Removable ballast for the instrument bay of an underwater vehicle. When a user adds an instrument, an equal weight comes out.

- Mass: 0.45 kg each, within 10 g, so that users can count in equal steps.
- Mounting: against a flat 6 mm web with a 6.6 mm hole, 74 mm from the hull's axis. A window in the web has a straight edge 9.9 mm from the hole's centre. One M6 × 16 screw comes through from the other side.
- Room: 34 mm across, centred on the hole, and 90 mm from the web. Cables pass beyond that.
- The vehicle may lie at any angle, so the weight may hang sideways from its screw.
- Dry air with some condensation.
- Taken out and put back many times with a hand key.
- 280 a year.

The room holds about 82 cm³, so 0.45 kg needs more than 5.5 g/cm³. Aluminium is out and steel fits easily. Free-cutting steel bar turns and taps quickly, and zinc plating keeps off rust from condensation.

A 30 mm bar, 82 mm long, has 57.4 cm³ after its hole and edges, or 0.45 kg. It leaves 2 mm all round and 8 mm at the end. The length sets the mass: 1 mm is 5.5 g, so ordinary turning keeps within 10 g.

One M6 thread, 14 mm deep, takes the 10 mm of screw that passes the web. Held sideways, the bar's weight of 4.4 N acts 41 mm out. That is 0.18 N m. The face overhangs the web's window, so at worst the bar tips over an edge 9.9 mm from the screw. It takes 18 N of clamping to stop that, and an M6 screw tightened with a hand key gives over 1000 N. Both edges have 1 mm chamfers, as the bar is handled often and lies near cables.

The model, in build123d:

```python
"""Weight bar. A pound of ballast, which comes out for a pound of payload."""

from build123d import *

PITCH = {3: 0.5, 4: 0.7, 5: 0.8, 6: 1, 8: 1.25, 10: 1.5, 12: 1.75}
EDGE = 0.5                                  # lead-in on turned edges
WEIGHT_D = 30
WEIGHT_L = 82
UNDER = (Align.CENTER, Align.CENTER, Align.MAX)


def outline(points, plane=Plane.XY):
    return plane * Face(Wire.make_polygon([Vector(*p) for p in points]))


def stepped(outside, inside=(), edge=EDGE, sunk=0, radii=()):
    """Half section of a turned piece about Z, from rows (diameter, z at its end).

    Every outer corner gets a lead-in, but for those of holes up to the diameter sunk that open in the floor of a bore.
    The corners in radii, as (diameter, z, radius), are rounded instead.
    """
    def corners(rows):
        starts = [0] + [end for _, end in rows]
        return [Vector(d / 2, z) for (d, end), start in zip(rows, starts) for z in (start, end)]

    points = corners(outside) + corners(inside or [(0, outside[-1][1])])[::-1]
    broken, round_ones = [], [Vector(d / 2, z) for d, z, _ in radii]
    for before, at, after in zip(points[-1:] + points, points, points[1:] + points[:1]):
        come, go = at - before, after - at
        size = min(edge, 0.4 * come.length, 0.4 * go.length)
        convex = at.X > (sunk / 2 if 0 < at.Y < outside[-1][1] else 0) and come.cross(go).Z > 0 and size >= 0.3 and at not in round_ones
        broken += [at - come.normalized() * size, at + go.normalized() * size] if convex else [at]
    return rounded(outline([tuple(p) for p in broken], Plane.XZ), radii)


def rounded(section, radii):
    """A half section with a radius at each of its corners (diameter, z, radius)."""
    for d, z, radius in radii:
        section = section.fillet_2d(radius, [section.vertices().sort_by_distance((d / 2, 0, z))[0]])
    return section


def drilled(d, depth):
    """A hole down from the places in force."""
    Cylinder(d / 2, depth, align=UNDER, mode=Mode.SUBTRACT)


def tapped(d, depth, pitch=None):
    """A blind thread, with two pitches of core hole beneath it."""
    pitch = pitch or PITCH[d]
    drilled(d, depth)
    drilled(round(d - pitch + 0.01, 1), depth + 2 * pitch)


def bottom(z, points=((0, 0),)):
    """Places on a face that looks toward -Z."""
    return Locations(*[Pos(x, y, z) * Rot(180, 0, 0) for x, y in points])


with BuildPart() as bar:
    revolve(stepped([(WEIGHT_D, WEIGHT_L)], edge=1), Axis.Z)
    with bottom(0):
        tapped(6, 14)

result = bar.part
```
